Design the body of a circuit-board test probe: it guides a sliding contact pin, houses its spring and passes 3 A to a receptacle that accepts 1.36 ±0.02 mm and needs a rear radius of at least 0.4 mm. Measured from the rear end, the pin's rear shoulder rests at 12.7 mm and its front shoulder at 17.1 mm; the body must stop the pin there and again after 4.0 mm of inward travel. The plated pin is 1.011 mm in diameter, narrowed to 0.71 mm diameter between its 45° shoulders, and needs 0.01 to 0.035 mm of play; the mouth must stay behind 19.9 mm to clear the board. A 0.98 mm spring behind the pin, ending at 12.0 mm, needs 11.5 mm of length and pushes rearward with up to 1.8 N, while insertion puts 20 N through the pin. We need 2,000,000 a year, for air at -55 to 120 °C.

One ridge can provide both stops. At full travel the front shoulder reaches 13.1 mm, so the ridge sits between 12.7 and 13.1 mm, centred at 12.9 mm. A groove 0.09 mm deep closes the bore to 0.86 mm, which catches the shoulders and clears the neck.

The bore is 1.04 mm ±0.005. Nickel and gold take 0.004 mm from it, leaving 0.025 mm of play. The wall is 0.16 mm.

A hole 18 diameters deep is slow to drill, so I extrude a C260 brass cup from a slug and iron it on a carbide punch. Annealing prepares it for the groove, which is rolled only after the spring and pin are in.

The rear edge has a 0.5 mm radius, 0.34 mm inside, where the spring seats. A 0.3 mm hole in the centre of the rear end passes plating baths and air. The length of 19.4 mm gives the pin 2.3 mm of front bearing at rest, less a 0.05 mm countersink.

CAD program (CadQuery, mm):

```python
"""Barrel."""

import math

import cadquery as cq

EDGE_R = 0.05  # tumbled edges
BARREL_D = 1.36  # plugs into the receptacle for the 2.54 (100 mil) test grid
BARREL_L = 19.4
DOME_R = 0.5
BORE_D = 1.04  # +-0.005, ironed on a carbide punch
LEAD_IN = 0.05  # countersink in the mouth
GROOVE_AT = 12.9
GROOVE_R = 0.13
GROOVE_DEPTH = 0.09  # closes the bore to 0.86
VENT_D = 0.3  # passes air and plating baths
WALL = (BARREL_D - BORE_D) / 2
RIDGE_R = GROOVE_R + WALL  # the crimp inside the bore
GROOVE_CENTRE = (BARREL_D / 2 - GROOVE_DEPTH + GROOVE_R, GROOVE_AT)


def make_shell():
    """The barrel before it is crimped."""
    return (
        cq.Workplane("XY")
        .circle(BARREL_D / 2)
        .extrude(BARREL_L)
        .faces("<Z")
        .edges()
        .fillet(DOME_R)
        .faces(">Z")
        .shell(-WALL)
        .faces(">Z")
        .edges(cq.selectors.RadiusNthSelector(-1))
        .fillet(EDGE_R)
        .faces(">Z")
        .edges(cq.selectors.RadiusNthSelector(0))
        .chamfer(LEAD_IN)
        .faces("<Z")
        .workplane(origin=(0, 0, 0))
        .hole(VENT_D)
    )


# Ridge that stops the plunger both ways
half_ridge = math.sqrt(RIDGE_R**2 - (GROOVE_CENTRE[0] - BARREL_D / 2) ** 2)
ridge = (
    cq.Workplane("XZ")
    .moveTo(BARREL_D / 2, GROOVE_AT - half_ridge)
    .threePointArc(
        (GROOVE_CENTRE[0] - RIDGE_R, GROOVE_AT),
        (BARREL_D / 2, GROOVE_AT + half_ridge),
    )
    .close()
    .revolve(360, (0, 0, 0), (0, 1, 0))
)

# Rolled groove
groove = (
    cq.Workplane("XZ")
    .moveTo(*GROOVE_CENTRE)
    .circle(GROOVE_R)
    .revolve(360, (0, 0, 0), (0, 1, 0))
)

result = make_shell().union(ridge).cut(groove)
```
